We need the crosspiece that joins the two rods of an air cylinder and carries the customer's tool. The rods are 46 mm apart and 10 mm thick, each with a 9.4 mm shoulder face and a 10 mm long M8 x 1 stud ahead of it. The nuts are 13.6 mm across and 8 mm high, tightened to 7 N m, and must not stand beyond the tool face. The bushes set the rods' spacing, so don't force it. Tools have two M6 screws 20 mm apart, centred between the rods, with 9 mm sleeves. The customer's mounting plane is 12 mm above the rod axes and must stay clear; below them there's 18 mm. The tool is pushed with 628 N and pulled with 471 N. 3,000 a year.

The nuts decide the thickness: 0.5 mm of cover, 8 mm of nut, 2 mm of web and a 1.5 mm rod seat make 12 mm. Bending doesn't. With 628 N in the middle, the stress there is 7,220 N mm / 535 mm³ = 14 MPa.

The clamped web is the hard spot. At 7 N m a nut pulls about 4.4 kN, and the rod's shoulder bears on 16 mm², so about 270 MPa. That calls for steel: bright flat bar, milled and zinc-plated, with both rod seats bored in one set-up. The 8.2 mm stud holes and 10.1 mm seats leave the rods free to find their own spacing.

It reaches 10.5 mm above the axes, 1.5 mm clear of the mounting plane, and 14 mm below. A pad 32 mm wide stands 0.3 mm proud for the tool. The lower edge has two M4 holes.

The part in FreeCAD (millimetres):

```python
"""Yoke. The rods run along z, with z = 0 on the tool face and the body toward -z; y = 0 is the height of the rod axes, and +y is up, toward the mounting plane."""

import FreeCAD as App
import Part
from FreeCAD import Vector

ROD_PITCH = 46
EDGE = 0.3  # broken edges and lead-ins
M4 = (4, 0.7)
M6 = (6, 1)
M4_SINK_D = 4.4
M6_SINK_D = 6.6
CENTRING_D, CENTRING_DEPTH, CENTRING_EDGE = 9, 2.1, 0.2
YOKE_W, YOKE_T, YOKE_ABOVE, YOKE_BELOW = 70, 12, 10.5, 14
YOKE_R, YOKE_EDGE = 1.5, 0.4
PAD_W, PAD_H = 32, 0.3  # tool face
TOOL_PITCH = 20  # M6, with recesses for 9 mm centring sleeves
CENTRE_HOLE_D = 2.2  # through
POCKET_D, POCKET_DEPTH, POCKET_EDGE = 14.5, 8.5, 0.1
STUD_HOLE_D, ROD_SEAT_D, ROD_SEAT_DEPTH = 8.2, 10.1, 1.5  # with play, so that the bushes set the rods' pitch
EDGE_HOLE_PITCH, EDGE_HOLE_FROM_FACE = 42, 8  # in the lower edge
EDGE_THREAD_L, EDGE_HOLE_L = 4.5, 5.6  # M4
SIDES = (-1, 1)
UP, DOWN, INWARD = Vector(0, 0, 1), Vector(0, 0, -1), Vector(0, 1, 0)


def sunk_hole(radius, sink_radius, depth, position, direction):
    """A hole with a 90 degree countersink, as a solid to cut away."""
    hole = Part.makeCylinder(radius, depth, position, direction)
    sink = Part.makeCone(sink_radius, radius, sink_radius - radius, position, direction)
    return hole.fuse(sink)


yoke = Part.makeBox(YOKE_W, YOKE_ABOVE + YOKE_BELOW, YOKE_T, Vector(-YOKE_W / 2, -YOKE_BELOW, -YOKE_T))
yoke = yoke.makeFillet(YOKE_R, [e for e in yoke.Edges if abs(e.CenterOfMass.z + YOKE_T / 2) < 1e-4])
yoke = yoke.makeChamfer(YOKE_EDGE, [e for e in yoke.Edges if abs(e.CenterOfMass.z + YOKE_T) < 1e-4])
yoke = yoke.makeChamfer(YOKE_EDGE + PAD_H, [e for e in yoke.Edges if abs(e.CenterOfMass.z) < 1e-4])
for side in SIDES:  # the ends stand back from the tool face
    x = side * (PAD_W + YOKE_W) / 2
    yoke = yoke.cut(Part.makeBox(YOKE_W, YOKE_W, PAD_H, Vector(x - YOKE_W / 2, -YOKE_W / 2, -PAD_H)))

for side in SIDES:
    x = side * ROD_PITCH / 2
    front, back = Vector(x, 0, 0), Vector(x, 0, -YOKE_T)
    yoke = yoke.cut(sunk_hole(POCKET_D / 2, POCKET_D / 2 + POCKET_EDGE + PAD_H, POCKET_DEPTH, front, DOWN))
    yoke = yoke.cut(Part.makeCylinder(STUD_HOLE_D / 2, YOKE_T, back))
    yoke = yoke.cut(sunk_hole(ROD_SEAT_D / 2, ROD_SEAT_D / 2 + EDGE, ROD_SEAT_DEPTH, back, UP))

for side in SIDES:
    x = side * TOOL_PITCH / 2
    yoke = yoke.cut(Part.makeCone(M6_SINK_D / 2, M6[0] / 2, EDGE, Vector(x, 0, -YOKE_T), UP))
    yoke = yoke.cut(sunk_hole(CENTRING_D / 2, CENTRING_D / 2 + CENTRING_EDGE, CENTRING_DEPTH, Vector(x, 0, 0), DOWN))
    yoke = yoke.cut(sunk_hole(M6[0] / 2, M6_SINK_D / 2, YOKE_T, Vector(x, 0, -CENTRING_DEPTH), DOWN))

yoke = yoke.cut(Part.makeCylinder(CENTRE_HOLE_D / 2, YOKE_T, Vector(0, 0, -YOKE_T)))

for side in SIDES:
    position = Vector(side * EDGE_HOLE_PITCH / 2, -YOKE_BELOW, -EDGE_HOLE_FROM_FACE)
    yoke = yoke.cut(sunk_hole(M4[0] / 2, M4_SINK_D / 2, EDGE_THREAD_L, position, INWARD))
    yoke = yoke.cut(Part.makeCylinder((M4[0] - M4[1]) / 2, EDGE_HOLE_L, position, INWARD))

result = yoke.removeSplitter()
Part.show(result)
```
